A battery cage hangs through a round 500 mm hole in the middle of a robot's deck. This part is what it hangs from.

Datum: the hole's centre. The cage's four corner posts are steel angles, 25 × 25 × 3 mm, and measure 270 × 410 mm over their outsides. They will be welded to this part and may not stand above it. Two packs, side by side 254 × 390 mm, are lowered in from above. The deck has M8 threads at (±190, ±205) mm; the same screws hold a flat lid on top. A power box begins 250 mm ahead of the centre, in the direction of the 410 mm side.

Cage and contents weigh about 50 kg. Two a year; it is painted.

A flat ring does the job: it lies on the deck, and the posts are welded into its opening. I cut it by laser from 4 mm S235 plate, which welds well to the steel angles.

The opening is 270.1 × 410.1 mm, so the posts' outer faces fit with 0.05 mm at each side and the ring sets the cage square for welding. The posts end flush with its top, and the lid lies flat. Inside the 3 mm angles 264 × 404 mm stays open, enough for both packs.

Outside it measures 440 × 470 mm with 25 mm corner radii. That takes in the four 9 mm screw holes and keeps 15 mm from the power box.

Only the corners rest on the deck; the sides span the hole. A corner carries 50 × 9.81 / 4 = 123 N, with the post's middle about 15 mm inside the hole's edge. Over just 30 mm of width that is about 23 MPa.

The part in CadQuery (millimetres):

```python
"""Cage frame. z = 0 lies on the deck."""

import cadquery as cq

WELD_GAP = 0.05
CLEARANCE = {3: 3.4, 4: 4.5, 5: 5.5, 6: 6.6, 8: 9, 10: 11}
CAGE_W = 270
CAGE_D = 410
FRAME, FRAME_T, FRAME_CORNER, FRAME_SCREW_PITCH = (440, 470), 4, 25, (380, 410)


def corners(width, depth, at=(0, 0)):
    return [(at[0] + i * width / 2, at[1] + k * depth / 2) for i, k in ((1, 1), (-1, 1), (-1, -1), (1, -1))]


FRAME_SCREWS = corners(*FRAME_SCREW_PITCH)

frame = (
    cq.Workplane("XY")
    .rect(*FRAME)
    .extrude(FRAME_T)
    .edges("|Z")
    .fillet(FRAME_CORNER)
    .cut(cq.Workplane("XY").rect(CAGE_W + 2 * WELD_GAP, CAGE_D + 2 * WELD_GAP).extrude(FRAME_T))
    .cut(cq.Workplane("XY").pushPoints(FRAME_SCREWS).circle(CLEARANCE[8] / 2).extrude(FRAME_T))
)

result = frame
```
